Each flat side of a benchtop analyser needs a panel that closes the shell and keeps the hood on the frame. Measured from the axis of the hood's round front, the opening has a radius of 205 mm at front and top, runs on as a tangent from 45° below the horizontal, and ends 181 mm below and 275 mm behind the axis. Six supports share one plane, at (aft, up) -170, -90; -174, 81; -50, 185; 215, 192; -10, -120 and 190, -112 mm; the first four are lugs of the hood, which the panel must press against the frame. Loads are the clamping force and a soft foam strip's push, indoors, and 300 panels are needed a year.

The panel has to fill a large flat opening and clamp four lugs, so a flat sheet does the whole job. It is cut from 3 mm ABS; at 300 a year a mould would gain nothing, as there is no relief to form.

The outline has a radius of 204 mm, which leaves 1 mm to the hood's rim all round the curve. Below 45° it runs parallel to the opening's tangent, and it ends level with it at the bottom and back. That makes it 479 mm long and 385 mm high.

Six 3.4 mm holes lie over the supports, for M3 screws. Those at the lugs pass through to the frame, so one set of screws holds both panel and hood. The holes are plain on both faces, so the sheet can be turned over and one part serves left and right.

CAD program (CadQuery, mm):

```python
"""Side cover."""

import math
import cadquery as cq

CLEARANCE = {2: 2.4, 2.5: 2.9, 3: 3.4, 4: 4.5, 5: 5.5}
HEIGHT = 475
BACK = 265
HEM = 39
HOOD_R = 255
BAND_R = 205
RUN_OUT = 45
CY, CZ = HOOD_R - BACK, HEIGHT - HOOD_R
COVER_T = 3
TAB_R = 192


def radial(angle):
    """Outward from the hood's axis, so many degrees above the horizontal."""
    return -math.cos(math.radians(angle)), math.sin(math.radians(angle))


TABS = [
    (y + TAB_R * radial(a)[0], CZ + TAB_R * radial(a)[1])
    for y, a in ((CY, -28), (CY, 25), (CY, 75), (205, 90))
]
COVER_SPACERS = [(-20, 100), (180, 108)]
COVER_SCREWS = [(y - CY, z - CZ) for y, z in TABS + COVER_SPACERS]


def side_outline(radius, bottom, back):
    """The D of the shell's side, about the hood's axis."""
    low = bottom - CZ
    mid = radial((90 - RUN_OUT) / 2)
    end = radial(-RUN_OUT)
    return (
        cq.Workplane("XY")
        .moveTo(back - CY, low)
        .lineTo(back - CY, radius)
        .lineTo(0, radius)
        .threePointArc(
            (radius * mid[0], radius * mid[1]),
            (radius * end[0], radius * end[1]),
        )
        .lineTo((radius - low * end[1]) / end[0], low)
        .close()
    )


cover = side_outline(BAND_R - 1, HEM, BACK).extrude(COVER_T)
screw_holes = (
    cq.Workplane("XY", origin=(0, 0, -0.1))
    .pushPoints(COVER_SCREWS)
    .circle(CLEARANCE[3] / 2)
    .extrude(COVER_T + 0.2)
)

result = cover.cut(screw_holes)
```
